A long shaft takes the tool axis's drive down the robot's forearm. It turns inside a tube that itself turns at another speed.

All positions are from the shaft's rear end:
- spur gear hub, 0 to 14 mm
- mitre gear hub, 603 to 620 mm
- three ball bearings, 5 mm wide, starting at 15, 548 and 658 mm; the first two sit in the tube's ends
- two lip seals, at 22 to 27 and 541 to 546 mm

Every one of these has a 12 mm bore, and the gears have 4 mm keyways. Between its ends the tube's bore is 16 mm.

The shaft carries up to 4 N m at 4,500 rpm and reverses constantly. There is oil at both ends, and none may get into the tube. Yearly need: 800.

Gears, bearings and seals all take 12 mm, so the simplest shaft is a plain bar, 663 mm long, with no steps. Everything slides on from an end.

The lip seals need a hard, smooth track. Hardening and grinding two tracks on so slender a turned shaft would bend it. I cut it from ready-ground h6 shafting instead, whose 60 HRC skin serves the seals as it is. The price is that the two keyseats, 4 mm wide and 2.5 mm deep, must be milled with carbide. Their middles are at 7 and 611 mm, inside the gear hubs. Their edges would cut the seals' lips, so a thin fitting sleeve must cover them while the shaft and seals are put together. An h6 bar can also leave the bearings' inner rings up to 0.011 mm loose, and on a turning shaft they would creep, so they must be fixed with retaining compound.

At 4 N m the plain section sees about 12 MPa. It twists about 0.85° between the gears.

Speed is the tight point. From middle to middle of the tube's bearings, the span is 533 mm. Taken as simply supported, it first whirls at about 5,150 rpm, only 14% above top speed. The third bearing stiffens one end, but a run-up test must confirm it.

The model, in FreeCAD:

```python
"""Drive shaft."""

import FreeCAD as App
import Part
from FreeCAD import Vector

LEAD = 0.5  # lead-in chamfer of seats, spigots and shaft ends

FOREARM = 1035
ELBOW_FRONT = -240
SPAN = {"A6": 150}
MOTOR_PLATE = 10
GEAR_PLANE = {"A6": MOTOR_PLATE + 1}
BEARING = {"6801": (12, 21, 5)}
APEX = {"A6": -FOREARM + SPAN["A6"]}
SHAFT = 12
NOSE_BEARING_X = -909
KEY_LONG, KEYSEAT = 12, {4: 2.5}  # DIN 6885 A: depth in the shaft
SHAFT_START = ELBOW_FRONT - GEAR_PLANE["A6"]
SHAFT_LONG = SHAFT_START - NOSE_BEARING_X + BEARING["6801"][2]
KEYS = {"Drive shaft": (4, (7, SHAFT_START - APEX["A6"] - 23))}  # width, middles along the shaft


def keyway(x, z, width):
    """A round-ended slot along the shaft, cut outwards from its floor at x."""
    r = width / 2
    straight = KEY_LONG / 2 - r
    low, high = z - straight, z + straight
    edges = [
        Part.LineSegment(Vector(x, r, low), Vector(x, r, high)).toShape(),
        Part.Arc(Vector(x, r, high), Vector(x, 0, high + r), Vector(x, -r, high)).toShape(),
        Part.LineSegment(Vector(x, -r, high), Vector(x, -r, low)).toShape(),
        Part.Arc(Vector(x, -r, low), Vector(x, 0, low - r), Vector(x, r, low)).toShape(),
    ]
    return Part.Face(Part.Wire(edges)).extrude(Vector(width, 0, 0))


keys = KEYS["Drive shaft"]

part = Part.makeCylinder(SHAFT / 2, SHAFT_LONG)
part = part.makeChamfer(LEAD, [e for e in part.Edges if isinstance(e.Curve, Part.Circle)])
for z in keys[1]:
    part = part.cut(keyway(SHAFT / 2 - KEYSEAT[keys[0]], z, keys[0]))

result = part
Part.show(result)
```
